Two lead batteries, 3.9 kg each, ride at the rear of a mower's electrical box. Design what closes the box behind and beneath them, for 400 boxes a year.

Measure from the bottom rear edge of the box, on its centreline. The box stands on a flat steel deck. Its side walls have inner faces 316.2 mm apart. A sheet partition, its front face 106 mm forward, comes down in front of the batteries and ends 1.9 mm above the deck. The batteries together take 98 × 302 mm in plan and are pressed down by two clamps with 150 N each.

Overhead, the lid's outer face is 194 mm up at the rear edge and rises forward at 29°. The lid is 1.52 mm sheet; it reaches 14 mm past the rear edge and turns down there, to end 170 mm up. A fan blows through the box, and its air leaves between the walls and the lid. An antenna with a 6.35 mm threaded neck goes through the rear, 60 mm left of centre and 120 mm up. Rain and spray hit from behind.

Floor and rear wall are one L-shaped sheet, so the edge where water would collect is a bend and not a seam. It is laser-cut from 1.9 mm DC01, folded once with a 2 mm inside radius, welded between the side walls and coated with them.

The floor lies flat on the deck, which carries the batteries and the 300 N of clamping. Strength therefore doesn't set its thickness; the 1.9 mm gap under the partition does. The floor runs 114 mm forward, 8 mm past the partition's front face, so the partition stands on it and closes the battery bay. Between partition and rear wall there is about 2 mm of room on each side of the batteries.

The rear wall is 190 mm high and ends 4 mm below the lid's outer face, clear of the lid's bend. This leaves a gap of 2 mm under the lid for the fan's air, and the lid's rear lip hangs 20 mm below the wall's top to keep spray off the gap. Its only opening is a 6.6 mm hole for the antenna.

The part in FreeCAD (millimetres):

```python
"""Box back. The rear wall and the floor under the batteries.

The front is -x and the left -y. The box's bottom rear edge, on its centreline, is at (415, 0, 175).
"""

import FreeCAD as App
import Part
from FreeCAD import Vector
from math import cos, radians, tan

THIN = 1.52
MEDIUM = 1.9
BOX_R = 2
CLEAR = {3: 3.4, 4: 4.5, 6: 6.6, 8: 9, 10: 11}
DECK_Z = 175
BOX_X, BOX_L, BOX_W, BOX_H = 75, 340, 320, 260
RIDGE_X = 296
SLOPE = 29
BOX_TOP, BOX_END, BOX_IN = DECK_Z + BOX_H, BOX_X + BOX_L, BOX_W / 2 - MEDIUM
PARTITION_X = 309
REAR_ANTENNA_AT = (-60, 295)


def under_slope(x, under):
    """The height at x of a line that runs under the slope's outer face."""
    return BOX_TOP - (x - RIDGE_X) * tan(radians(SLOPE)) - under / cos(radians(SLOPE))


def round_bend(shape, x, z, r):
    """Rounds the edge that runs along y at x and z."""
    edges = [e for e in shape.Edges if e.CenterOfMass.distanceToPoint(Vector(x, 0, z)) < 0.01]
    return shape.makeFillet(r, edges)


WALL_DROP = THIN + BOX_R  # the walls end under the lid's bends, and the fan's air leaves over them

wall_top = under_slope(BOX_END, WALL_DROP)
section = [
    (PARTITION_X - 8, DECK_Z),
    (BOX_END, DECK_Z),
    (BOX_END, wall_top),
    (BOX_END - MEDIUM, wall_top),
    (BOX_END - MEDIUM, DECK_Z + MEDIUM),
    (PARTITION_X - 8, DECK_Z + MEDIUM),
]
profile = Part.makePolygon([Vector(x, -BOX_IN, z) for x, z in section + section[:1]])
back = Part.Face(profile).extrude(Vector(0, 2 * BOX_IN, 0))
back = round_bend(back, BOX_END, DECK_Z, BOX_R + MEDIUM)
back = round_bend(back, BOX_END - MEDIUM, DECK_Z + MEDIUM, BOX_R)

antenna_hole = Part.makeCylinder(
    CLEAR[6] / 2, MEDIUM + 2, Vector(BOX_END - MEDIUM - 1, *REAR_ANTENNA_AT), Vector(1, 0, 0)
)
back = back.cut(antenna_hole)

result = back
Part.show(result)
```
